The upper half of a wafer pod's door carries the cassette and roofs the latch; a 2 mm cover closes it below. Sizes are in mm from the centre of the door's underside, x toward the cassette's open side.
- A 1 kg SEMI E1 cassette sits at z 18.5, its crossbar in a 5.4 gap at x 0.
- Frame opening 204.8 x 196.8. Gasket 6.4 wide, 3 deep, on a 190.4 x 184.4 line.
- Port pins 6.35 x 16.26 at (-66, ±68) and (80, 0), which also drain static.
- Latch pins turn up to z 15.6. Plates with 26 wide arms slide out through the edge and push up at (±83, ±48), z 9, with 52 N each.
- A 37 filter disc at (-61.5, 0) lets the pod breathe.
- Reversed, the door must stop on frame webs at (95.3, ±91.8), which lie at z 19.5 when the door is shut.
- Drying at 60 °C; 5,000 a year.

Static must reach the port pins and the floor must survive drying at 60 °C, so the body is dissipative polycarbonate. At 5,000 a year, injection moulding pays for forming ribs, sockets and bosses in one piece.

The latch pins leave room for a 2.5 mm floor, with 0.4 mm to spare. Ribs of 1.5 mm, thinner than the floor to limit sink marks, carry the gasket's load to four round-topped supports, where the plates push. The windows for the arms run down to the cover, so they need no slides.

The port sockets are slots pointing at the door's centre. Warming by 25 °C moves the far ones 95 x 0.00007 x 25 = 0.17 mm, which their length takes up.

A 1.5 mm high ring holds the filter off the ceiling, so its 31 mm middle breathes through one 3.5 mm hole. Two 5 mm high pins on the left corners meet the webs if the door is reversed and stop it 5 - (19.5 - 18.5) = 4 mm short of shut.

The model, in build123d:

```python
"""Door body."""

from math import radians, tan
from build123d import *

DRAFT, RIB_DRAFT, EDGE_R = 1, 0.5, 0.8
PLAY, RUN = 0.2, 0.3  # clearances
UP = (Align.CENTER, Align.CENTER, Align.MIN)
DOWN = (Align.CENTER, Align.CENTER, Align.MAX)
BOSS_D = 7
PILOT_D = 2.5
RIB_T = 1.5
MOUTH_X, MOUTH_Y, MOUTH_R, LIP_T = 188, 182, 12, 2.4  # passes a SEMI E1 cassette, taken as 178 wide
SEAL_LEG = 1
GASKET_W = 6.4
GASKET_T = 3
TOE_H = 0.8
VENT_W = 4
VENT_PITCH = 100
DOOR_X, DOOR_Y, DOOR_R, DOOR_LEAD = 204, 196, 15, 1
DOOR_H, DOOR_T = 18.5, 2.5
CEILING_Z = DOOR_H - DOOR_T
GUIDE_H, GUIDE_DRAFT, GUIDE_W, GUIDE_R = 3, 15, 5, 1.8
CROSSBAR_GAP = 5.4  # takes the crossbar of a SEMI E1 cassette
BLOCK_X, BLOCK_IN_Y, BLOCK_OUT_Y = 18, 33, 54.5
SHORT_GUIDE_X, LONG_GUIDE_X = -39, 60.5
RAIL_X, RAIL_Y, RAIL_L = 33, 65.5, 52
POST_X, POST_Y, POST_D, POST_TOP_D, POST_H = -66, 68, 12, 9, 7.5
STUD_X, STUD_Y, STUD_D, STUD_H = -84, 56, 8, 1.5
DIMPLES, DIMPLE_D, DIMPLE_H = [(-48, 0), (37.5, 0)], 7, 1
RIB_X = 24
RIB_YS = (33.5, 55, 68)
GROOVE_WALL = 2
COVER_T = 2
CUP_D = 10
CUP_Z = 4.5
GUIDE_BOSS_X, GUIDE_RIB_X = 39, 87
COVER_SCREWS = [(s * GUIDE_BOSS_X, 0) for s in (1, -1)]
COVER_SCREWS += [(sx * x, sy * y) for x, y in ((RIB_X, RIB_YS[0]), (81, RIB_YS[2])) for sx in (1, -1) for sy in (1, -1)]
REGISTERS = [(POST_X, POST_Y), (POST_X, -POST_Y), (80, 0)]
REGISTER_D, REGISTER_DEPTH, REGISTER_BOSS_D = 6.8, 16.7, 10.6  # for SEMI E19.4 registration pins 6.35 x 16.26
REGISTER_FLOAT, REGISTER_LEAD = 1.2, 1
KEY_X, KEY_Y, KEY_D, KEY_H = 95.3, 91.8, 3, 5  # orientation pins
FILTER_X = -61.5
FILTER_D = 37
FILTER_OPEN_D = 31
FILTER_Z = 14.5
PLATE_T = 3
PLATE_Z = 6
NOSE_Y = 20
FORK_X = 64
ARM_Y = 48
FINGER_W = 10
FINGER_GAP = 6
ARM_W = 2 * FINGER_W + FINGER_GAP
FULCRUM_X, SUPPORT_T, SUPPORT_L, ROCK = 83, 2, 24, 4.5
WINDOW_Z = PLATE_Z + PLATE_T + 0.8


def level(z):
    return Plane.XY.offset(z)


def at_height(shapes, z):
    return shapes.filter_by(Plane.XY).filter_by_position(Axis.Z, z - 0.01, z + 0.01)


def rounded(x, y, r, grow=0, mode=Mode.ADD):
    """A rounded rectangle, grown all round."""
    return RectangleRounded(x + 2 * grow, y + 2 * grow, r + grow, mode=mode)


def pilot(d, depth):
    """A drafted blind hole of mean diameter d, sunk along the location's z."""
    flare = depth / 2 * tan(radians(RIB_DRAFT))
    return Cone(d / 2 + flare, d / 2 - flare, depth, align=UP, mode=Mode.SUBTRACT)


def gasket_band(width):
    """A band along the line on which the door seals to the base frame."""
    with BuildSketch() as band:
        rounded(MOUTH_X, MOUTH_Y, MOUTH_R, (LIP_T + width) / 2)
        rounded(MOUTH_X, MOUTH_Y, MOUTH_R, (LIP_T - width) / 2, Mode.SUBTRACT)
    return band.sketch


def drains():
    """Slots from the gasket's notches out through the door's rim, as solids."""
    with BuildPart() as slots:
        with PolarLocations(0, 2), Locations((0, (MOUTH_Y + LIP_T + GASKET_W) / 2, DOOR_H)), GridLocations(VENT_PITCH, 0, 2, 1):
            Box(VENT_W, VENT_W, GASKET_T, align=(Align.CENTER, Align.MIN, Align.MAX))
    return slots.part


def door_ribs():
    """They carry the gasket's load to the latch."""
    outer = ARM_Y + ARM_W / 2 + 2
    room = [(0, NOSE_Y + 4), (RIB_X + 2, NOSE_Y + 4), (FORK_X + 2, outer), (DOOR_X / 2, outer)]
    with BuildPart() as ribs:
        with BuildSketch(-level(CEILING_Z)):
            with Locations(*[(0, s * y) for y in RIB_YS for s in (1, -1)]):
                Rectangle(DOOR_X - DOOR_T, RIB_T)
        with BuildSketch(-level(CEILING_Z)):
            with Locations(*[(s * x, 0) for x in (RIB_X, GUIDE_BOSS_X) for s in (1, -1)]):
                Rectangle(RIB_T, DOOR_Y - DOOR_T)
        extrude(amount=CEILING_Z - COVER_T - RUN, taper=RIB_DRAFT)
        # Room for the hub, the cover's cups and the rocking plates
        Cylinder(GUIDE_BOSS_X, CUP_Z, align=UP, mode=Mode.SUBTRACT)
        with Locations(*COVER_SCREWS):
            Cylinder(CUP_D / 2 + RUN, CUP_Z, align=UP, mode=Mode.SUBTRACT)
        for angle in (0, 180):
            with BuildSketch(Plane(Rot(0, 0, angle) * Pos(FULCRUM_X, 0, WINDOW_Z) * Rot(0, ROCK, 0) * Pos(-FULCRUM_X, 0))):
                Polygon(*[(x, -y) for x, y in room], *reversed(room), align=None)
            extrude(amount=-DOOR_H, mode=Mode.SUBTRACT)
        with GridLocations(DOOR_X, 0, 2, 1):
            Box(DOOR_X - 2 * FULCRUM_X, 2 * outer, WINDOW_Z, align=UP, mode=Mode.SUBTRACT)
    return ribs.part


def register_slots(width):
    """Three slots that point at the hub, so that shrinkage and warmth neither bind the door nor shift it."""
    with BuildSketch() as slots:
        for place in map(Vector, REGISTERS):
            SlotCenterPoint(place, place + place.normalized() * REGISTER_FLOAT / 2, width)
    return slots.sketch


def supports(root_z, crest_z):
    """Four round-topped ribs on which the latch plates slide and rock."""
    with BuildPart() as ribs:
        with BuildSketch(level(root_z)):
            with GridLocations(2 * FULCRUM_X, 2 * ARM_Y, 2, 2):
                Rectangle(SUPPORT_T, SUPPORT_L)
        extrude(amount=crest_z - root_z, taper=RIB_DRAFT)
        fillet(at_height(ribs.edges(), crest_z).filter_by(lambda e: e.length > SUPPORT_T), EDGE_R)
    return ribs.part


under_groove = DOOR_H - GASKET_T - GROOVE_WALL
with BuildPart() as door:
    with BuildSketch(level(DOOR_H)):
        rounded(DOOR_X, DOOR_Y, DOOR_R)
    extrude(amount=COVER_T - DOOR_H, taper=RIB_DRAFT)
    chamfer(door.edges().group_by(Axis.Z)[-1], DOOR_LEAD)
    with BuildSketch(level(COVER_T)):
        rounded(DOOR_X, DOOR_Y, DOOR_R, -DOOR_T)
    extrude(amount=under_groove - COVER_T, taper=RIB_DRAFT, mode=Mode.SUBTRACT)
    with BuildSketch(level(under_groove)):
        rounded(MOUTH_X, MOUTH_Y, MOUTH_R, (LIP_T - GASKET_W) / 2 - GROOVE_WALL)
    extrude(amount=CEILING_Z - under_groove, taper=DRAFT, mode=Mode.SUBTRACT)
    fillet(at_height(door.edges(), CEILING_Z), EDGE_R)
    add(door_ribs())
    # Gasket groove, with a land between the gasket's legs
    with BuildSketch(level(DOOR_H)):
        add(gasket_band(GASKET_W + PLAY))
    extrude(amount=-GASKET_T, mode=Mode.SUBTRACT)
    with BuildSketch(level(DOOR_H - GASKET_T)):
        add(gasket_band(GASKET_W - 2 * SEAL_LEG))
    extrude(amount=TOE_H)
    add(drains(), mode=Mode.SUBTRACT)
    # Orientation pins
    with Locations((-KEY_X, 0, DOOR_H)), GridLocations(0, 2 * KEY_Y, 1, 2):
        Cone(KEY_D / 2, KEY_D / 2 - RUN, KEY_H, align=UP)
    # Cassette guides, their blocks cored from below
    gap = CROSSBAR_GAP / 2
    with BuildSketch(level(DOOR_H)) as guides:
        Polygon((-gap, BLOCK_IN_Y), (-gap, BLOCK_OUT_Y), (-BLOCK_X, BLOCK_OUT_Y), (-BLOCK_X, BLOCK_IN_Y + GUIDE_W),
                (SHORT_GUIDE_X, BLOCK_IN_Y + GUIDE_W), (SHORT_GUIDE_X, BLOCK_IN_Y), align=None)
        Polygon((gap, BLOCK_OUT_Y), (gap, BLOCK_IN_Y), (BLOCK_X, BLOCK_IN_Y), (BLOCK_X, BLOCK_OUT_Y - GUIDE_W),
                (LONG_GUIDE_X, BLOCK_OUT_Y - GUIDE_W), (LONG_GUIDE_X, BLOCK_OUT_Y), align=None)
        with Locations((RAIL_X, RAIL_Y)):
            Rectangle(RAIL_L, GUIDE_W)
        fillet(guides.vertices(), GUIDE_R)
        mirror(about=Plane.XZ)
    extrude(amount=GUIDE_H, dir=(0, 0, 1), taper=GUIDE_DRAFT)
    with BuildSketch(level(CEILING_Z)):
        with GridLocations(BLOCK_X + gap, BLOCK_IN_Y + BLOCK_OUT_Y, 2, 2):
            RectangleRounded(BLOCK_X - gap - 2 * DOOR_T, BLOCK_OUT_Y - BLOCK_IN_Y - 2 * DOOR_T, GUIDE_R)
    extrude(amount=GUIDE_H, taper=GUIDE_DRAFT, mode=Mode.SUBTRACT)
    with Locations((POST_X, 0, DOOR_H)), GridLocations(0, 2 * POST_Y, 1, 2):
        Cone(POST_D / 2, POST_TOP_D / 2, POST_H, align=UP)
    with Locations((STUD_X, 0, DOOR_H)), GridLocations(0, 2 * STUD_Y, 1, 2):
        Cone(STUD_D / 2, STUD_D / 2 - STUD_H, STUD_H, align=UP)
    fillet(at_height(door.edges(), DOOR_H + GUIDE_H) + at_height(door.edges(), DOOR_H + POST_H), GUIDE_R / 3)
    with Locations(level(DOOR_H)), Locations(*DIMPLES):
        Cone(DIMPLE_D / 4, DIMPLE_D / 2, DIMPLE_H, align=DOWN, mode=Mode.SUBTRACT)
    # Blind screw bosses; two of them guide the latch plates
    with BuildSketch(level(CEILING_Z)):
        with Locations(*COVER_SCREWS):
            Circle(BOSS_D / 2)
    extrude(amount=CUP_Z - CEILING_Z, taper=RIB_DRAFT)
    with Locations(level(CUP_Z)), Locations(*COVER_SCREWS):
        pilot(PILOT_D, CEILING_Z + RUN - CUP_Z)
    # Seat of the breather filter, which opens to the pod through the left dimple
    with BuildSketch(level(CEILING_Z)):
        with Locations((FILTER_X, 0)):
            Circle(FILTER_D / 2 + 1)
            Circle(FILTER_OPEN_D / 2, mode=Mode.SUBTRACT)
    extrude(amount=FILTER_Z - CEILING_Z)
    with Locations((*DIMPLES[0], DOOR_H)):
        Hole(DIMPLE_D / 4, DOOR_T)
    # Registration sockets with a lead-in; two run on up into the posts
    with BuildSketch(level(CEILING_Z)):
        add(register_slots(REGISTER_BOSS_D))
    extrude(amount=-CEILING_Z, taper=RIB_DRAFT)
    extrude(register_slots(REGISTER_D), REGISTER_DEPTH, taper=RIB_DRAFT, mode=Mode.SUBTRACT)
    extrude(register_slots(REGISTER_D + 2 * REGISTER_LEAD), 2 * REGISTER_LEAD, taper=30, mode=Mode.SUBTRACT)
    with Locations(level(REGISTER_DEPTH)), Locations(*REGISTERS[:2]):
        Cone(REGISTER_D / 2 - 2 * PLAY, POST_TOP_D / 2 - DOOR_T, POST_H, align=UP, mode=Mode.SUBTRACT)
    # Upper plate supports, guides beside the plates' arms, and finger windows
    add(supports(CEILING_Z, PLATE_Z + PLATE_T))
    with BuildSketch(level(CEILING_Z)):
        with GridLocations(2 * GUIDE_RIB_X, 2 * (ARM_Y + PLAY) + ARM_W + BOSS_D, 2, 2):
            RectangleRounded(SUPPORT_T, BOSS_D, EDGE_R)
    extrude(amount=CUP_Z + RUN - CEILING_Z, taper=RIB_DRAFT)
    with BuildSketch(level(COVER_T)):
        with GridLocations(DOOR_X, 2 * ARM_Y, 2, 2):
            Rectangle(4 * DOOR_T, ARM_W + 4 * RUN)
    extrude(amount=WINDOW_Z - COVER_T, taper=DRAFT, mode=Mode.SUBTRACT)

result = door.part
```
